- Clamps the inner ring of a plain bearing onto the end of a pivot pin.
- Inner ring: 25 mm bore; its flat face runs from about 26 to 29 mm diameter. The pin ends 0.5 mm below that face.
- Screw: M10, class 10.9, head 16 mm across and 10 mm high, in the pin's axis. Preload about 43 kN.
- Room: a 38 mm bore round the washer; 22 mm from the ring's face to the outside of the crank, for washer and screw head together.
- It turns with the pin inside that bore. Sheltered, indoors.
- 600 a year.

The screw head presses near the middle while the ring supports the washer near its rim, so the preload tries to dish it. Thickness is the size that counts.

Treated as a ring that turns inside out, with a lever of 7.1 mm between the two contact circles and a yield of 305 MPa, an 8 mm washer carries 2π x 305 x 10.5 x 8² / 4 / 7.1 = 45 kN. At 6 mm it would carry 26 kN, less than the screw's 43. So it is 8 mm thick, and with the head it takes 18 of the 22 mm.

The outside is 32 mm, which covers the ring's whole face and leaves 3 mm of room in the bore. The hole is 11 mm. It is turned, drilled and parted from C45 bar, then faced so that both sides are parallel. The edges are broken by 0.3 mm, and it is blackened.

CAD program (build123d, mm):

```python
"""End washer."""

from build123d import *

CLEAR = {4: 4.5, 5: 5.5, 6: 6.6, 8: 9, 10: 11, 12: 13, 24: 25}
RING_EDGE = 0.3
END_WASHER = (32, 8)


def outline(points):
    """A polygon; a third number rounds that corner."""
    flat = [p[:2] for p in points]
    if sum(a[0] * b[1] - a[1] * b[0] for a, b in zip(flat, flat[1:] + flat[:1])) < 0:
        flat.reverse()
    with BuildSketch() as s:
        Polygon(*flat, align=None)
        for x, y, r in (p for p in points if len(p) > 2):
            fillet(s.vertices().sort_by_distance((x, y, 0))[0], r)
    return s.sketch


def turned(profile):
    """A body of revolution about z from (radius, z) corners."""
    with BuildPart() as p:
        with BuildSketch(Plane.XZ):
            add(outline(profile))
        revolve(axis=Axis.Z)
    return p.part


def ring(bore, outside, z0, z1, edge=0):
    r, R = bore / 2, outside / 2
    if not edge:
        return turned([(r, z0), (R, z0), (R, z1), (r, z1)])
    return turned([(r + edge, z0), (R - edge, z0), (R, z0 + edge), (R, z1 - edge), (R - edge, z1), (r + edge, z1), (r, z1 - edge), (r, z0 + edge)])


with BuildPart() as p:
    add(ring(CLEAR[10], END_WASHER[0], 0, END_WASHER[1], RING_EDGE))

result = p.part
```
